Goods are dragged across, and stood on, the cover that closes a 560 × 314 mm battery opening in a cargo vehicle's deck. Sixteen M6 rivet nuts on a 586 × 340 mm rectangle about the opening's centre, five equal spaces along and three across, take its screws, and their heads hold it 1.6 mm above the deck over a foam gasket; the battery's handles end 25 mm below its underside. It must take 1,500 N on a foot as small as 100 mm across, outdoors, and 100 a year are needed.

The small foot at mid-span settles the thickness. For a plate held on its screw lines, 1,500 N gives about 125 MPa in 4 mm sheet and about 220 MPa in 3 mm. The yield of 5052-H32 aluminium is about 190 MPa, so I take 4 mm. It then sags about 7 mm, well clear of the handles.

Screw heads mustn't catch sliding cargo, so they are countersunk. An M6 head is 3.7 mm high and disappears within the 4 mm sheet without touching the rivet nut below. The holes are 9 mm under a 90° countersink of 13.44 mm.

The outline is 612 × 366 mm, which laps the opening by 26 mm all round and leaves 13 mm from screw line to edge. Corners have 8 mm radii. The blank is laser cut, then drilled, countersunk and painted.

CAD program (FreeCAD, mm):

```python
"""Battery hatch. y runs forward from the vehicle's rear end, so the opening's centre is at x = 0, y = 685,
midway between two cross members under the deck (CROSS_YS); z = 0 is the hatch's underside."""

import FreeCAD as App
import Part
from FreeCAD import Vector

CROSS_YS = (490, 880)
COVER_Y, COVER_OPENING, COVER_LAP, COVER_T = sum(CROSS_YS) / 2, (560, 314), 26, 4  # the battery hatch
COVER = [size + 2 * COVER_LAP for size in COVER_OPENING]
SUNK_HEAD, SUNK_HOLE = 13.44, 9  # ISO 10642 M6: flush, so that cargo slides over it
COVER_SPANS = (5, 3)  # between the screws of a long and of a short edge
COVER_SCREWS = [((i / COVER_SPANS[0] - 0.5) * (COVER[0] - COVER_LAP), COVER_Y + (j / COVER_SPANS[1] - 0.5) * (COVER[1] - COVER_LAP))
                for j in range(COVER_SPANS[1] + 1) for i in range(COVER_SPANS[0] + 1) if i in (0, COVER_SPANS[0]) or j in (0, COVER_SPANS[1])]


hatch = Part.makeBox(COVER[0], COVER[1], COVER_T, Vector(-COVER[0] / 2, COVER_Y - COVER[1] / 2, 0))
hatch = hatch.makeFillet(8, [e for e in hatch.Edges if e.BoundBox.ZLength > COVER_T / 2])

for x, y in COVER_SCREWS:
    hole = Part.makeCylinder(SUNK_HOLE / 2, COVER_T + 2, Vector(x, y, -1))
    # 90 degree countersink: as deep as its radius
    sink = Part.makeCone(SUNK_HEAD / 2, 0, SUNK_HEAD / 2, Vector(x, y, COVER_T), Vector(0, 0, -1))
    hatch = hatch.cut(hole).cut(sink)

result = hatch
Part.show(result)
```
